One body per nozzle hangs under a multicopter's spray boom, passes liquid on to the next nozzle and feeds its own tip. Heights are from the boom's axis.

- Boom clamp: a slot 6.1 wide and 12 long, its top at -8.3, with an M3 cross screw at -13.5. The clamp ends at -18.
- Hoses: M12 x 1.5 fittings with 8 mm studs, one each way along the boom.
- Shut-off: a 20 by 1 mm rubber diaphragm under a 28 mm bonnet, held by three 2.2 mm tapping screws on an 11.7 radius. A spring presses its middle with 6 N. It must open at about 0.6 bar.
- Tip: an M18 x 1.5 cap holds it, pointing down, with a strainer 8.4 across and 18 long above it.

Flow is 0.4 L/min at 3 bar; the pump can reach 5. Pesticides and fertiliser. 360 a year, with little money for tooling.

At 360 a year an injection mould doesn't pay, so the body is milled from acetal plate and its stem is turned. Acetal cuts cleanly, holds threads and takes up little water.

A 5.9 tongue fits the clamp's slot. Below it an M12 thread runs straight through at -31, so one tapping serves both hoses and the liquid passes on. The wall beside it is 3.5.

The valve's face is at -58, on the side that looks along the boom. A slanted 3 mm hole leads from the hose port to a ring 16 across and 1 deep. There the pressure acts on the diaphragm round a 5 mm seat, and lifts it against the spring. The liquid then leaves through a 2.5 hole in the seat and down the stem. The hole is slanted so that it can be drilled from the open valve face, with no plug to leak.

The stem's bore, 9.6 by 19, holds the strainer. A relief above the M18 thread lets the tool run out.

The part in CadQuery (millimetres):

```python
"""Nozzle body. Hose tee, anti-drip valve and tip holder in one."""

import math
import cadquery as cq

CUTTER_R = 4.5
PORT_THREAD = 12
CLIP_L = 12
CLIP_LOW = -18
CLIP_SCREW_Z = -13.5
TONGUE_T = 6
PORT_Z = -31
PORT_FACE = 15
COLUMN, HEAD_LOW = 9.5, -40  # half the width of the body; where its wider head ends
STEM_D = 18
STEM_TOP = -76
STEM_END = -93
STEM_THREAD_L = 11
STEM_RELIEF = (3, 15.8)
VALVE_Z, VALVE_D = -58, 28
VALVE_ROOM = 16
VALVE_ROOM_DEPTH = 1
VALVE_SEAT_D = 5
VALVE_BORE = 2.5
VALVE_SCREWS = [(11.7 * math.cos(math.radians(a)), 11.7 * math.sin(math.radians(a))) for a in (0, 120, 240)]

TONGUE_TOP = -8.6
VALVE_PLANE = cq.Plane(origin=(0, PORT_FACE, VALVE_Z), xDir=(0, 0, -1), normal=(0, 1, 0))
STEM_RELIEF_Z = STEM_END + STEM_THREAD_L
STEM_OUTLINE = [
    (0, STEM_END), (STEM_D / 2 - 0.9, STEM_END), (STEM_D / 2, STEM_END + 0.9), (STEM_D / 2, STEM_RELIEF_Z), (STEM_RELIEF[1] / 2, STEM_RELIEF_Z),
    (STEM_RELIEF[1] / 2, STEM_RELIEF_Z + STEM_RELIEF[0]), (STEM_D / 2, STEM_RELIEF_Z + STEM_RELIEF[0]), (STEM_D / 2, STEM_TOP), (0, STEM_TOP)]

# column with the round valve boss, the corners between them rounded
boss = cq.Workplane("XZ", origin=(0, 0, VALVE_Z)).circle(VALVE_D / 2).extrude(PORT_FACE, both=True)
part = (
    cq.Workplane("XZ", origin=(0, 0, (CLIP_LOW + STEM_TOP) / 2))
    .rect(2 * COLUMN, CLIP_LOW - STEM_TOP)
    .extrude(PORT_FACE, both=True)
    .union(boss)
    .edges("|Y")
    .edges(cq.selectors.BoxSelector(
        (-COLUMN - 0.1, -PORT_FACE, VALVE_Z - VALVE_D / 2),
        (COLUMN + 0.1, PORT_FACE, VALVE_Z + VALVE_D / 2)))
    .fillet(CUTTER_R)
)

# the back is thinner below the head
part = part.cut(
    cq.Workplane("XY", origin=(0, -PORT_FACE, STEM_TOP))
    .box(2 * VALVE_D, PORT_FACE - COLUMN, HEAD_LOW - STEM_TOP, centered=(True, False, False))
)

# the front is thinner below the valve, around its boss
front = (
    cq.Workplane(VALVE_PLANE)
    .center(VALVE_D / 2, 0)
    .rect(VALVE_D, 2 * VALVE_D)
    .extrude(COLUMN - PORT_FACE)
    .cut(cq.Workplane(VALVE_PLANE).circle(VALVE_D / 2).extrude(COLUMN - PORT_FACE))
)
part = part.cut(front)

# clip tongue and stem
tongue = (
    cq.Workplane("XZ", origin=(0, 0, TONGUE_TOP - 7))
    .slot2D(14, TONGUE_T - 0.1, 90)
    .extrude(CLIP_L / 2, both=True)
)
stem = cq.Workplane("XZ").polyline(STEM_OUTLINE).close().revolve(360, (0, 0, 0), (0, 1, 0))
part = part.union(tongue).union(stem)

# valve room around its seat, valve bore and cover screws
part = (
    part
    .cut(cq.Workplane(VALVE_PLANE).circle(VALVE_ROOM / 2).circle(VALVE_SEAT_D / 2).extrude(-VALVE_ROOM_DEPTH))
    .cut(cq.Workplane(VALVE_PLANE).circle(VALVE_BORE / 2).extrude(-PORT_FACE))
    .cut(cq.Workplane(VALVE_PLANE).pushPoints(VALVE_SCREWS).circle(1.7 / 2).extrude(-10.5))
)

# hose port, and the slanted channel from it to the valve room
channel_plane = cq.Plane(origin=(0, PORT_FACE, VALVE_Z + 4.8), xDir=(1, 0, 0), normal=(0, -1, 1))
part = (
    part
    .cut(cq.Workplane("XZ", origin=(0, PORT_FACE, PORT_Z)).circle(PORT_THREAD / 2).extrude(2 * PORT_FACE))
    .cut(cq.Workplane(channel_plane).circle(3 / 2).extrude(24))
)

# clip screw
part = part.cut(
    cq.Workplane("YZ", origin=(-TONGUE_T / 2, 0, CLIP_SCREW_Z)).circle(3.2 / 2).extrude(TONGUE_T)
)

# stem bores
stem_end = cq.Workplane("XY", origin=(0, 0, STEM_END))
part = (
    part
    .cut(stem_end.circle(5 / 2).extrude(VALVE_Z + 1.5 - STEM_END))
    .cut(stem_end.circle(9.6 / 2).extrude(19))
)

result = part
```
